- Decorative panel in the left side cover of a gym robot's base. It hides three cover screws, so it must come off without damage.
- Coordinates in mm: y forward of the wheel axis, then height above the floor.
- It fills a field 8 mm deep with corners (170, 75.5), (170, 95), (−82, 268) and (−205, 75.5), rounded 7, 15, 48 and 11.
- A smooth tongue of the cover enters from the sloping rear edge, between heights 114 and 159, with its tip at y −27. The tip's corners are rounded 19 above and 24 below, and those where it meets the rear edge 2 above and 12 below.
- The field's floor has three windows, 12 x 3.1 mm, centred at (140, 87.45), (−135, 87.45) and (−35, 222.55). Behind each is a ledge, 9 mm below the floor, on the lower side of the first two and the upper side of the third.
- It is pushed in and pulled out straight from the side.
- 500 a year; feet and bags rub on it.

Feet will scuff this panel, and ribs hide scratches better than a plain face. Grooves run parallel to the rear edge at 18 mm pitch. They are 8 mm wide and 2.2 mm deep, with rounded shoulders. The y axis of the plane `ridge` points into the plate for this: facing outward, the same profile would cut square channels 16 mm wide and 1 mm deep, and leave sharp ribs 2 mm wide.

The plate is 4.4 mm thick, so 2.2 mm remains under each groove. It lies 3.6 mm below the edge of the 8 mm field, which shields its border. The outline follows the field and its tongue with a small gap that opens outward.

Screws would need hiding in turn, so it snaps in. Three arms, 10 mm wide and 1.5 mm thick, catch behind the ledges. Two barbs point down and one up, which keeps the panel from shifting.

Each barb is 0.9 mm high and the arm bends 0.8 mm to pass. Over about 9.8 mm this strains its root by 1.5 × 1.5 × 0.8 / 9.8² = 1.9 %, which PC-ABS takes for occasional removal. The lead-in is 23 degrees, and a 45 degree back lets it go with a firm pull.

A plain edge would leave nothing to pull on: the panel lies flat on the field's floor, with a gap of at most 0.6 mm round it. Its lower edge therefore has two notches, 8 mm long and 3 mm wide, at y 143 and −135, where they fall between grooves. Above each, the plate's back is relieved 1.5 mm deep over the next 4 mm. A hook bent from 1 mm steel strip, 6 mm wide and with a foot 3 mm long over all, goes in through each notch, slides up under the plate and pulls straight out: the two lower arms let go first, then the upper one.

The part in CadQuery (millimetres):

```python
"""Ribbed insert left."""

import math
import cadquery as cq

FRONT_SLOPE = 34.5
BACK_SLOPE = 57.5
CHEEK_FIELD = ((-82, 268), 170, 75.5, (7, 15, 48, 11))
FIELD_X = 249.5  # floor of the field
TONGUE_Z = (114, 159)
TONGUE_TIP = -27
RIB_PITCH = 18
RIB_FIRST = 12  # from the back edge of the field
RIB_COUNT = 17
INSERT_T = 4.4
GROOVE = (8, 2, 2.2)  # width at the top and at the bottom, depth
GROOVE_R = (6, 2.5)  # at its shoulders and at its root
INSERT_HOOKS = ((140, 86, -1), (-135, 86, -1), (-35, 224, 1))  # y, z, barb down or up
HOOK = (10, 1.5, 9, 0.9)  # width, thickness, length to the catch, barb
NOTCH = (8, 3, 4, 1.5)  # in the lower edge, to pull it off by: length, width, reach and depth of the relief behind the plate
NOTCH_Y = (143, -135)  # between grooves


def sin(degrees):
    return math.sin(math.radians(degrees))


def cos(degrees):
    return math.cos(math.radians(degrees))


def tan(degrees):
    return math.tan(math.radians(degrees))


def outline(workplane, corners, inset=0):
    """A closed wire through corners (x, y, radius), counter-clockwise, drawn in by inset all round."""
    points = [cq.Vector(c[0], c[1]) for c in corners]
    arcs = []
    for k, corner in enumerate(corners):
        a = (points[k] - points[k - 1]).normalized()
        b = (points[(k + 1) % len(points)] - points[k]).normalized()
        turn = math.atan2(a.cross(b).z, a.dot(b))
        left = cq.Vector(-a.y - b.y, a.x + b.x).normalized()
        point = points[k] + left * (inset / math.cos(turn / 2))
        radius = max(corner[2] - inset * math.copysign(1, turn), 0.5) if corner[2:] and corner[2] else 0
        run = radius * math.tan(abs(turn) / 2)
        crest = point + left * math.copysign(radius / math.cos(turn / 2) - radius, turn)
        arcs.append((point - a * run, crest, point + b * run))
    wire = workplane.moveTo(arcs[0][0].x, arcs[0][0].y)
    for k, (start, crest, end) in enumerate(arcs):
        if k > 0:
            wire = wire.lineTo(start.x, start.y)
        if (end - start).Length > 1e-6:
            wire = wire.threePointArc((crest.x, crest.y), (end.x, end.y))
    return wire.close()


def wedge(peak, nose, low, radii):
    """The four corners of the wedge's side view."""
    points = (nose, low), (nose, peak[1] - (nose - peak[0]) * tan(FRONT_SLOPE)), peak, (peak[0] - (peak[1] - low) / tan(BACK_SLOPE), low)
    return [(*point, radius) for point, radius in zip(points, radii)]


def field_corners():
    """The ribbed field, notched by the tongue."""
    nose, shoulder, peak, tail = wedge(*CHEEK_FIELD)
    low, high = [(peak[0] - (peak[1] - z) / tan(BACK_SLOPE), z) for z in TONGUE_Z]
    return [nose, shoulder, peak, (*high, 2), (TONGUE_TIP, high[1], 19), (TONGUE_TIP, low[1], 24), (*low, 12), tail]


HOOKS = [cq.Location(cq.Plane((FIELD_X, y, z), (0, side, 0), (1, 0, 0))) for y, z, side in INSERT_HOOKS]  # y points along the barb
HOOK_TIP = -HOOK[2] - 3.5


def hook():
    """A snap arm behind the ribbed insert; its barb has a lead-in of 23 degrees, and lets go over 45."""
    width, thickness, length, barb = HOOK
    arm = (
        cq.Workplane("XY", origin=(0, 0, HOOK_TIP))
        .moveTo(0, (0.3 - thickness) / 2)
        .rect(width - 0.4, thickness - 0.3)
        .workplane(offset=-HOOK_TIP)
        .moveTo(0, -thickness / 2)
        .rect(width, thickness)
        .loft(ruled=True)
    )
    catch = (
        cq.Workplane("YZ", origin=(0.5 - width / 2, 0, 0))
        .polyline([(0, 0.1 - length), (0, HOOK_TIP), (barb, HOOK_TIP + 2.1), (barb, 0.1 - length - barb)])
        .close()
        .extrude(width - 1)
    )
    return arm.union(catch)


def make_ribbed_insert_right():
    panel = outline(cq.Workplane("YZ", origin=(FIELD_X, 0, 0)), field_corners(), 0.5)
    panel = outline(panel.workplane(offset=INSERT_T), field_corners(), 0.7).loft(ruled=True)

    ridge = cq.Plane((FIELD_X + INSERT_T, *CHEEK_FIELD[0]), (0, sin(BACK_SLOPE), -cos(BACK_SLOPE)), (0, cos(BACK_SLOPE), sin(BACK_SLOPE)))  # y points into the plate
    flank = [(GROOVE[0], -1), (GROOVE[0], 0), (GROOVE[0] / 2, 0, GROOVE_R[0]), (GROOVE[1] / 2, GROOVE[2], GROOVE_R[1])]
    profile = flank + [(-x, *rest) for x, *rest in reversed(flank)]
    grooves = cq.Workplane(ridge).workplane(offset=-260)
    for k in range(RIB_COUNT):
        grooves = outline(grooves, [(RIB_FIRST + k * RIB_PITCH + x, *rest) for x, *rest in profile])
    panel = panel.cut(grooves.extrude(520))

    length, width, reach, depth = NOTCH
    notches = cq.Workplane("XY", origin=(FIELD_X, 0, CHEEK_FIELD[2] + 0.5)).pushPoints([(0, y) for y in NOTCH_Y])  # on the plate's lower edge
    panel = panel.cut(notches.box(2 * INSERT_T + 2, length, 2 * width))
    panel = panel.cut(notches.box(2 * depth, length, 2 * (width + reach)))

    arm = hook().val()
    for place in HOOKS:
        panel = panel.union(cq.Workplane(obj=arm.moved(place)))
    return panel


part = make_ribbed_insert_right()

result = part.mirror("YZ")
```
